- Lines the hollow forearm drive of a welding robot and keeps wrist leads off the spinning parts. It turns with the forearm.
- Datum: the front face of the reducer's output, measured backward.
- In front, the forearm bolts against that face and has a seat 50 mm across and 3 mm deep.
- Round the tube: a 41 mm reducer bore back to 56 mm, then a 42 mm shaft bore to 142 mm, spinning at up to 2,500 rpm.
- Inside: a 26.9 mm liner on the axis, with 4 mm leads lying round it.
- A lead guard screws on at the back over the last 7 mm and meets the tube's end at 150 mm.
- Reducer grease must not creep into the forearm.

The space is tight from both sides. The liner and a lead on each side need 26.9 + 8 = 34.9 mm, and the reducer leaves 41. A 36 mm bore and a 40 mm outside fit between, with a 2 mm wall and 0.5 mm of air to the reducer.

The tube is turned from thick 6061 tube. At the front it has a 3 mm flange, 49.92 mm across, which the forearm traps in its seat against the reducer, so it needs no screws. A step 3 mm wide and 1.55 mm deep in the flange takes an O-ring of 2 mm cord. Squeezed by 22%, the ring seals the grease in and also keeps the tube from turning in its seat.

Overall the tube is 153 mm long. The rear end carries an M40 × 1 thread for the guard; a fine pitch leaves most of the thin wall standing.

CAD program (CadQuery, mm):

```python
"""J4 guide tube. z = 0 is the flange's front face and z runs backward; the brief's datum, the reducer's face, lies at z = 3."""

import cadquery as cq

SLIP = 0.04  # what the flange is under its seat, a side
TUBE_RING_STEP = (3, 1.55)
TUBE_FLANGE_T = 3
J4_FACE = 241
J4_TUBE_D = 40
J4_TUBE_BORE = 36
J4_TUBE_FLANGE = 50
J4_TUBE_BACK = 91
CHAMFER = 0.4


def guide_tube(d, bore, flange, length):
    """A guide tube; the O-ring in its flange's step seals against the reducer and keeps the tube from turning."""
    rim, step, floor = flange / 2 - SLIP, flange / 2 - TUBE_RING_STEP[0], TUBE_FLANGE_T - TUBE_RING_STEP[1]
    ring_seat = cq.Workplane("XY").circle(step).extrude(TUBE_FLANGE_T).faces(">Z").edges().chamfer(CHAMFER)
    barrel = cq.Workplane("XY").circle(d / 2).extrude(length)
    return (
        cq.Workplane("XY")
        .circle(rim)
        .extrude(floor)
        .faces(">Z")
        .edges()
        .chamfer(CHAMFER)
        .union(ring_seat)
        .union(barrel)
        .cut(cq.Workplane("XY").circle(bore / 2).extrude(length))
        .faces("<Z or >Z")
        .edges()
        .chamfer(CHAMFER)
    )


result = guide_tube(J4_TUBE_D, J4_TUBE_BORE, J4_TUBE_FLANGE, J4_FACE + TUBE_FLANGE_T - J4_TUBE_BACK)
```
